- Needed: 500 a year, one per robot.
- Seals a removable connector plate to the lid it covers, against hosing to IP67 at 0 to 45 °C.
- Datum: middle of the plate. The plate is 160 × 206 mm with corners of 9.
- The lid's window under it is 124 × 170 mm with corners of 8. Cables pass through, and the plate is lifted for service.
- Eight M5 screws: four at (±71, ±94), two at (±71, 0), two at (0, ±94). Their threads go right through the 8 mm lid into the base; a coating on the screws locks and seals them.
- The plate settles 1.25 mm above the lid.

Plate and window leave a frame 18 mm wide on every side, and the gasket uses all of it. Its outside follows the plate and its inside the window, so no rubber hangs into the cables' way.

The screws run down the middle of the frame. Holes of 6 mm clear them and leave 6 mm of rubber on each side, so water at a screw is shut off from the window as well as from the outer edge. The gasket can't keep it from following the thread down through the lid. The coating on the screws does that, so freshly coated screws go in each time the plate has been lifted.

It is nitrile sheet, 1.5 mm thick, which the 1.25 mm gap squeezes by 17%. A steel-rule die cuts outline, window and holes in one stroke, so the holes always match the frame.

The part in OpenSCAD (millimetres):

```openscad
// Plate gasket.

$fn = 96;

GASKET_T = 1.5;
LID_WINDOW = [124, 170];
LID_WINDOW_ROUND = 8;
PLATE_SIZE = [160, 206];
PLATE_ROUND = 9;
PLATE_SCREW = [71, 94];
PLATE_SCREW_D = 6;

// corners, then the middles of the sides
PLATE_SCREWS = [
    for (x = [-1, 0, 1], y = [-1, 0, 1])
        if (x != 0 || y != 0) [x * PLATE_SCREW[0], y * PLATE_SCREW[1]]
];

module rounded_rectangle(size, r) {
    offset(r = r)
        square([size[0] - 2 * r, size[1] - 2 * r], center = true);
}

module punched(points, d) {
    difference() {
        children();
        for (p = points)
            translate(p) circle(d = d);
    }
}

linear_extrude(height = GASKET_T)
    punched(PLATE_SCREWS, PLATE_SCREW_D)
        difference() {
            rounded_rectangle(PLATE_SIZE, PLATE_ROUND);
            rounded_rectangle(LID_WINDOW, LID_WINDOW_ROUND);
        }
```
